- Connects a prosthetic foot's carbon shank to the leg and carries the user's whole weight.
- Datum: the leg's axis, at the level of the shank's top.
- Leg side: a male pyramid, 17 mm square at 24.5 mm above the datum, its four faces undercut by 15°. It stands on a dome of 25 mm radius whose crown is 9.3 mm lower. The receiver's seat is 38 mm across and tilts 7° each way; four M8 screws press on the faces.
- Shank side: a flat front face 23 mm behind the axis, 45 to 50 mm wide. The shank is 11 mm thick with a square top, and it flexes below the joint.
- Two M8 bolts come from behind, 16 and 42 mm below the datum, and project 10.4 mm past that face.
- Proof load 2,240 N at 20° to the axis, passing 54 mm in front of the pyramid's neck. Twice that once; 1,330 N for 2 million cycles.
- Sweat and rain, no salt water. The only titanium available is grade 2.
- 2,000 a year.

The neck decides the material. It is 12.7 mm square with its corners turned off, and 121 N·m over about 315 mm³ gives 384 MPa. Grade 2 titanium, at about 275 MPa, would yield. Stainless 420, tempered to 30 HRC, yields at about 750 MPa. The root has a 2 mm radius, because cracks would start there.

The blank is drop-forged on its side, so the rib's front and foot carry 5° of draft. Dome and neck are turned; the back and the pyramid's faces are milled. Polishing and passivation help against sweat, but not where it creeps in between steel and carbon, since carbon makes wet steel corrode faster. Back and lip are therefore bedded on the shank in insulating jointing compound.

A lip 28 mm wide reaches 7 mm over the shank and takes the weight at 2,240 / 196 = 11 MPa, so the bolts need not carry it in shear. A solid rib 17 mm wide joins collar to foot and holds the M8 threads, 13 mm deep. Scoops beside it remove metal. The lower back edge is rounded to 3 mm, so the flexing shank does not bend over a sharp corner.

The model, in CadQuery:

```python
"""Adapter."""

import math
import cadquery as cq

shank_x = 23
pyramid_w, pyramid_angle = 17, 15  # usual male prosthetic pyramid, for a receiver with four M8 set screws
dome_r = 25  # the receiver's spherical seat, on which it tilts 7 degrees each way
pyramid_top, pyramid_root_r, pyramid_chamfer = 24.5, 2, 0.5
corner_d, corner_angle, ledge_rise = 22, 20, 0.2  # the turned cone that is left at the pyramid's corners, and the ledge under each face
collar_d, collar_top, adapter_h = 43, 3, 54
lip_w, lip_reach, lip_r = 28, 7, 1.5  # the lip lies on the shank's top, level with the collar, and carries the leg's weight
rib_w, rib_front, rib_r, rib_foot_r = 17, -1, 3, 7
front_scoop_top, front_scoop_knee = 2, (-5, -30)
side_scoop_top, side_scoop_r, flange_blend = -5, 15, 6
flange_w, flange_t, flange_r, flange_waist, flange_corner_r = 23, 3, 3, -30, 2.5
forge_draft = 5  # the rib's front and foot fall away to both sides
relief_r, relief_z = 3, -51.5  # the edge over which the shank bends, and where it begins
shank_bolts_z, shank_bolt_gap = -29, 26  # midway between the two bolts
shank_bolt_heights = [shank_bolts_z + shank_bolt_gap / 2, shank_bolts_z - shank_bolt_gap / 2]
shank_bolt_d = 8
thread_depth, tap_drill_d, tap_drill_depth = 13, 6.8, 16


def sin(degrees):
    return math.sin(math.radians(degrees))


def cos(degrees):
    return math.cos(math.radians(degrees))


def tan(degrees):
    return math.tan(math.radians(degrees))


def way(slope):
    """A direction in the side view."""
    return cq.Vector(cos(slope), 0, sin(slope))


dome_centre = collar_top - math.sqrt(dome_r**2 - (collar_d / 2) ** 2)
pyramid_face = cq.Plane(origin=(pyramid_w / 2, 0, pyramid_top), xDir=way(90 - pyramid_angle), normal=(0, 1, 0))  # the rear one, seen from the side; x runs up it
face_length = pyramid_face.xDir.dot(pyramid_face.origin - cq.Vector(0, 0, dome_centre)) - dome_r - ledge_rise


def side_scoop():
    """The hollow between rib, collar and flange, on the far side."""
    return (
        cq.Workplane("YZ", origin=(shank_x - flange_t, rib_w / 2, side_scoop_top))
        .rect(collar_d, -2 * adapter_h, centered=False)
        .extrude(-2 * collar_d)
        .edges("|X and <Y and >Z")
        .fillet(side_scoop_r)
        .faces(">X")
        .edges()
        .filter(lambda e: e.Center().y < collar_d and e.Center().z > -2 * adapter_h)
        .fillet(flange_blend)
    )


def head_profile():
    """Half the section of what is turned: dome, root and cone."""
    cone_tip = (0, pyramid_top - corner_d / 2 / tan(corner_angle))
    return (
        cq.Sketch()
        .push([(0, dome_centre)])
        .circle(dome_r)
        .reset()
        .polygon([cone_tip, (corner_d / 2, pyramid_top), (0, pyramid_top), cone_tip])
        .push([(collar_d / 2, collar_top + collar_d / 2)])
        .rect(collar_d, collar_d, mode="i")
        .reset()
        .clean()
        .vertices(cq.selectors.BoxSelector((1, collar_top + 1, -1), (collar_d, pyramid_top - 1, 1)))
        .fillet(pyramid_root_r)
        .reset()
    )


def drafted(profile):
    """A side view as the forging dies give it: largest in the middle plane."""
    return profile.extrude(collar_d / 2 + 1, taper=forge_draft).mirror("XZ", union=True)


def adapter_body(back=shank_x):
    """Collar, rib and flange, as far back as that x."""
    # hollow under the front of the dome, and the rounded foot
    foot_slope = math.degrees(math.atan2(front_scoop_knee[1] + adapter_h, front_scoop_knee[0] - rib_front))
    foot_cut = rib_foot_r / tan(foot_slope / 2)
    side = (
        cq.Workplane("XZ")
        .moveTo(collar_d, -adapter_h)
        .lineTo(rib_front + foot_cut, -adapter_h)
        .tangentArcPoint((rib_front + foot_cut * cos(foot_slope), foot_cut * sin(foot_slope) - adapter_h), relative=False)
        .lineTo(*front_scoop_knee)
        .tangentArcPoint((-collar_d / 2 - 3, front_scoop_top), relative=False)
        .lineTo(-collar_d / 2 - 3, 3 * collar_d / 4)
        .lineTo(collar_d, 3 * collar_d / 4)
        .close()
    )
    height = collar_top + adapter_h + 1
    plan = (
        cq.Workplane("XY", origin=(0, 0, collar_top))
        .circle(collar_d / 2)
        .extrude(-height)
        .union(cq.Workplane("XY", origin=(0, 0, collar_top - height)).box(back, lip_w, height, centered=(False, True, False)))
        .edges("|Z")
        .filter(lambda e: 1 < e.Center().x < back - 1 and abs(e.Center().y) > 1)
        .fillet(flange_r)
    )
    scoop = side_scoop()

    # the flange narrows downward
    corner_z = flange_w / 2 * tan(forge_draft) - adapter_h
    corner_cut = flange_corner_r * tan((90 - forge_draft) / 2)
    waist = (
        cq.Workplane("YZ", origin=(back, 0, 0))
        .moveTo(rib_w / 2, rib_w / 2 * tan(forge_draft) - adapter_h)
        .lineTo(flange_w / 2 - corner_cut * cos(forge_draft), corner_z - corner_cut * sin(forge_draft))
        .tangentArcPoint((flange_w / 2, corner_z + corner_cut), relative=False)
        .lineTo(flange_w / 2, flange_waist)
        .tangentArcPoint((lip_w / 2 + 0.5, side_scoop_top - flange_blend), relative=False)
        .lineTo(collar_d, side_scoop_top - flange_blend)
        .lineTo(collar_d, -2 * adapter_h)
        .close()
        .extrude(shank_x - flange_t - flange_blend - back)
    )
    return (
        plan.intersect(drafted(side))
        .cut(scoop)
        .cut(scoop.mirror("XZ"))
        .cut(waist)
        .cut(waist.mirror("XZ"))
        .edges("%LINE")
        .filter(lambda e: e.Center().x < 0 and math.isclose(abs(e.Center().y), rib_w / 2, abs_tol=1e-4))
        .fillet(rib_r)
    )


face_cut = (
    cq.Workplane(pyramid_face)
    .moveTo(pyramid_root_r - face_length, 0)
    .lineTo(pyramid_w - face_length, 0)
    .lineTo(pyramid_w - face_length, pyramid_w)
    .lineTo(-face_length, pyramid_w)
    .lineTo(-face_length, pyramid_root_r)
    .tangentArcPoint((pyramid_root_r - face_length, 0), relative=False)
    .close()
    .extrude(corner_d, both=True)
)
head = (
    cq.Workplane("XZ")
    .placeSketch(head_profile())
    .revolve(360, (0, 0, 0), (0, 1, 0))
    .faces(">Z")
    .edges()
    .chamfer(pyramid_chamfer)
)
for angle in (0, 90, 180, 270):
    head = head.cut(face_cut.rotate((0, 0, 0), (0, 0, 1), angle))

lip = (
    cq.Workplane("XY", origin=(shank_x, 0, 0))
    .box(lip_reach, lip_w, collar_top, centered=(False, True, False))
    .edges(">X and >Z")
    .fillet(lip_r)
)

relief = (
    cq.Workplane("XZ", origin=(shank_x - relief_r, 0, relief_z))
    .moveTo(relief_r, 0)
    .threePointArc((relief_r * cos(45), -relief_r * sin(45)), (0, -relief_r))
    .lineTo(0, -2 * relief_r)
    .lineTo(2 * relief_r, -2 * relief_r)
    .lineTo(2 * relief_r, 0)
    .close()
    .extrude(lip_w, both=True)
)

bolt_points = [(0, z) for z in shank_bolt_heights]
result = (
    adapter_body()
    .union(head)
    .union(lip)
    .cut(relief)
    .copyWorkplane(cq.Workplane("YZ", origin=(shank_x, 0, 0)))
    .pushPoints(bolt_points)  # M8
    .hole(shank_bolt_d, thread_depth)
    .pushPoints(bolt_points)
    .hole(tap_drill_d, tap_drill_depth)
)
```
